The tail of an underwater drone is a flooded shell, and two battery capsules slide into it from behind. This part lies under them, guides them to their sockets and adds lift. Heights are taken from the capsules' axes.

- Capsules: 47.6 mm across, side by side, 24.5 mm either side of the middle.
- Shell inside: 135 mm long. At 14 mm below the axes it is about 103 mm wide in front and 96 at the back. Its floor is 42 mm down in front, rising to 31 mm at the back.
- A hexagonal rod, 6.35 mm across flats, runs the whole length in the middle, 21 mm down.
- The part is bonded into the shell and stays there.
- Depth 200 m, so 2 MPa all round; fresh and sea water.
- 1,000 a year, with as much lift as the room allows.

Lift at 2 MPa calls for a closed-cell foam that doesn't crush. I mould the block in rigid polyurethane at 230 kg/m³, which crushes at about 4.8 MPa and gives some 770 g of lift a litre in fresh water.

It fills the shell's floor with 0.2 mm of play, for bonding. Two troughs of 24.3 mm radius carry the capsules with 0.5 mm to spare, so wet and sandy ones still slide.

The top stops 14 mm below the axes. Each trough is then less than a half round, and the block draws straight out of its mould.

A groove clears the rod. Beside it, the ridge between the capsules ends 19 mm below the axes; carried up to the top it would run out into fins 0.4 mm thick, which would break off at the first battery change.

The model, in FreeCAD:

```python
"""Cradle. The float on which the capsules slide to their sockets. Z points up and Y aft; the capsules' axes lie at z = 64."""

import math
import FreeCAD as App
import Part
from FreeCAD import Vector

Y, Z = Vector(0, 1, 0), Vector(0, 0, 1)
SIDES = (1, -1)  # port, starboard
WALL = 2
SEAM = 0.3
FLANK_LEAN, SEAM_LEAN = 0.04, 0.014  # draft, as slopes
HULL = [  # y, half width, top, half deck, shoulder, widest line, bilge, half keel, bottom, sharpness of the creases
    (-214, 81, 131, 37, 96, 84, 73, 17, 22, 2.4),
    (-186, 84, 139, 42, 103, 83, 68, 23, 18, 2.4),
    (-167, 86, 143, 45, 108, 82, 64, 26, 18, 2.3),
    (-146, 88, 147, 48, 113, 82, 55, 37, 23, 2.1),
    (-120, 91, 151, 52, 119, 82, 46, 49, 19, 1.7),
    (-80, 94, 153, 57, 123, 82, 31, 70, 10, 1.3),
    (-30, 93, 155, 57, 121, 82, 25, 76, 8, 1.1),
    (15, 92, 153, 54, 117, 82, 27, 74, 9, 1.0),
    (44, 88, 150, 48, 114, 82, 36, 62, 13, 1.0),
    (57, 68.5, 147, 35, 101, 82, 45, 45, 17, 1.0),
    (76, 57, 144, 21, 85.5, 81, 48, 40, 20, 1.0),
    (105, 55.8, 141, 22, 83.5, 78, 49, 39.5, 23, 1.0),
    (155, 54.6, 133, 26, 82, 75, 50, 39.5, 27, 1.0),
    (220, 53.3, 120, 31, 81, 72, 51, 39.5, 31, 1.0),
]
TAIL_SEAM = 77
STERN = 214
BATTERY_X = 24.5
BATTERY_Z = 64
BATTERY_R = 47.625 / 2
DOCK_Y = 46
FLOAT_PLAY = 0.2
FLOAT_ROOM = 0.5
CRADLE_TOP = BATTERY_Z - 14
ROD_ZS = (95, 43)


def whole(half):
    """An outline from its port half."""
    return [*half, *((-x, y) for x, y in half[::-1])]


def beside(line, by):
    """The line moved to its left."""
    ways = [(Vector(*b) - Vector(*a)).normalize() for a, b in zip(line, line[1:])]
    out = []
    for p, u, v in zip(line, [ways[0], *ways], [*ways, ways[-1]]):
        q = Vector(*p) + Z.cross(u + v) * (by / (1 + u.dot(v)))
        out.append((q.x, q.y))
    return out


def tapered(first, low, second, high):
    wires = []
    for outline, z in ((first, low), (second, high)):
        points = [Vector(x, y, z) for x, y in outline]
        wires.append(Part.makePolygon(points + points[:1]))
    return Part.makeLoft(wires, True, True)


def eased(rows, count):
    """Rows at even steps, on curves that pass through the given ones and never overshoot them."""
    steps = [math.dist(a[:2], b[:2]) for a, b in zip(rows, rows[1:])]
    rates = [[(v - u) / h for u, v in zip(a, b)] for a, b, h in zip(rows, rows[1:], steps)]
    slopes = [rates[0], *([2 * p * q / (p + q) if p * q > 0 else 0 for p, q in zip(a, b)] for a, b in zip(rates, rates[1:])), rates[-1]]
    for i in range(count):
        s, k = i * sum(steps) / (count - 1), 0
        while k < len(steps) - 1 and s > steps[k]:
            s, k = s - steps[k], k + 1
        t, h = s / steps[k], steps[k]
        yield [(1 + 2 * t) * (1 - t) ** 2 * a + t * (1 - t) ** 2 * h * p + t * t * (3 - 2 * t) * b + t * t * (t - 1) * h * q for a, b, p, q in zip(rows[k], rows[k + 1], slopes[k], slopes[k + 1])]


def station(y, half, top, deck, shoulder, widest, bilge, keel, bottom, crease):
    """Points round the hull at one row: four conic arcs a side."""
    corners = [Vector(keel, y, bottom), *(Vector(half - FLANK_LEAN * abs(z - widest), y, z) for z in (bilge, shoulder)), Vector(deck, y, top)]
    ends = [Vector(0, y, bottom), (corners[0] + corners[1]) * 0.5, Vector(half, y, widest + SEAM / 2), (corners[2] + corners[3]) * 0.5, Vector(0, y, top)]
    port = []
    for a, c, b in zip(ends, corners, ends[1:]):
        for t in (0, 0.2, 0.4, 0.6, 0.8):
            p, q, r = (1 - t) ** 2, 2 * t * (1 - t) * crease, t * t
            port.append((a * p + c * q + b * r) * (1 / (p + q + r)))
    return port + [ends[-1]] + [Vector(-v.x, v.y, v.z) for v in port[:0:-1]]


def hull(inset=0):
    """The teardrop body, or what lies so far under its skin."""
    grid = [station(*row) for row in eased(HULL, 37)]
    run = [0.0]
    for a, b in zip(grid[3], grid[3][1:] + grid[3][:1]):
        run.append(run[-1] + (b - a).Length)
    wires = []
    for i, ring in enumerate(grid):
        fore, aft, points = grid[max(i - 1, 0)], grid[min(i + 1, len(grid) - 1)], []
        for j, p in enumerate(ring):
            n = (ring[(j + 1) % len(ring)] - ring[j - 1]).cross(aft[j] - fore[j]).normalize() * inset
            points.append(p + Vector(n.x, n.y if 0 < i < len(grid) - 1 else 0, n.z))
        curve = Part.BSplineCurve()
        curve.interpolate(Points=points, PeriodicFlag=True, Parameters=run)
        wires.append(Part.Wire([curve.toShape()]))
    return Part.makeLoft(wires, True, False, False, 8)


def capsule_bores():
    """The capsules' room. Cut into this block, it leaves troughs that guide them from below."""
    return [Part.makeCylinder(BATTERY_R + FLOAT_ROOM, STERN - DOCK_Y, Vector(s * BATTERY_X, DOCK_Y, BATTERY_Z), Y) for s in SIDES]


def foam_block(outline, base, top):
    """A drafted block on a flat base."""
    return tapered(outline, base, beside([outline[-1], *outline, outline[0]], abs(top - base) * SEAM_LEAN)[1:-1], top)


def trough(half, fore, aft):
    """A channel along the hull, from the port half of its section."""
    points = [Vector(x, fore, z) for x, z in whole(half)]
    return Part.Face(Part.makePolygon(points + points[:1])).extrude(Y * (aft - fore))


def tail_rooms():
    return [*capsule_bores(), trough([(4, ROD_ZS[1] - 4.2), (4.2, ROD_ZS[1] + 2), (12, ROD_ZS[1] + 2), (4.5, BATTERY_Z), (4, ROD_ZS[0] + 4.2)], DOCK_Y, STERN)]


def tail_block(start, base, top):
    block = foam_block(whole([(53, start), (50.5, STERN - WALL - FLOAT_PLAY)]), base, top)
    return block.common(hull(WALL + FLOAT_PLAY)).cut(tail_rooms())


result = tail_block(TAIL_SEAM, CRADLE_TOP, 10)
Part.show(result)
```
